Two linear actuators in a cleaning robot lift its brushes and its squeegee. Each hangs by its upper eye between a pair of supports on the chassis plate. Design the support.

- The eye is 43 mm wide and takes a 12 mm pin, 158 mm above the plate's top face.
- Each support's inner face stands 22 mm from the actuator's middle.
- The actuator pulls down with at most 600 N for the pair. On one of the two a spring can push it up with about 60 N.
- It swings up to 4.5° fore and aft as it lifts.
- The chassis plate is 8 mm mild steel and will be welded and painted.
- Between the supports the plate has an opening 44 mm wide, its edges flush with their inner faces. One of the actuators is fitted from below, up through it.
- The pin must pass both supports in the finished chassis.
- Needed: 1,200 a year.

The load is small and nearly upright, so each support is a flat post of 6 mm S235, laser-cut and 30 mm wide.

With 300 N on each post, buckling is the case to check. Free at the top and 158 mm high, the post would hold π² × 210,000 × 540 / (4 × 158²), about 11 kN. The 4.5° swing adds 24 N at the eye, which bends the post across its 30 mm width at about 4 MPa.

A 15 mm wide tab on the foot enters a slot in the chassis plate and sets the position fore and aft. The slot breaks into the opening, so nothing there stops the post from moving inward: both posts are clamped against a 44 mm spacer for welding. They are welded on the outer face and the two edges only, as the actuator passes the inner faces with 0.5 mm to spare. The eye is 12.3 mm, drilled through both posts together after welding, so the heat cannot put the holes out of line. The program shows it finished; it must be left out of the laser's file, since a hole already cut to size leaves the drill nothing to true. The post ends 15 mm above the eye, with its corners rounded to 8 mm.

The part in CadQuery (millimetres):

```python
"""Actuator post, with its eye as drilled after welding. The origin is in the middle of the eye and y points up; the chassis plate's top face is at y = -158."""

import cadquery as cq

FLOOR_Z = 214
FLOOR_T = 8
FLOOR_TOP = FLOOR_Z + FLOOR_T
LUG_T = 6
TAB_L = 3.8
POST_W = 30
EYE_Z = 145
ACTUATOR_L = 235
LIFT_PIN_HOLE = 12.3


def tab(x, y, width, toward):
    """On a level edge at y; toward is 1 for up and -1 for down."""
    return (
        cq.Workplane("XY")
        .center(x, y + toward * TAB_L / 2)
        .rect(width, TAB_L)
        .extrude(thickness)
    )


width = POST_W
below = EYE_Z + ACTUATOR_L - FLOOR_TOP
above = 15
thickness = LUG_T

result = (
    cq.Workplane("XY", origin=(0, -below, 0))
    .box(width, below + above, thickness, centered=(True, False, False))
    .edges("|Z and >Y")
    .fillet(8)
    .union(tab(0, -below, width / 2, -1))
    .faces(">Z")
    .workplane(origin=(0, 0, 0))
    .hole(LIFT_PIN_HOLE)
)
```
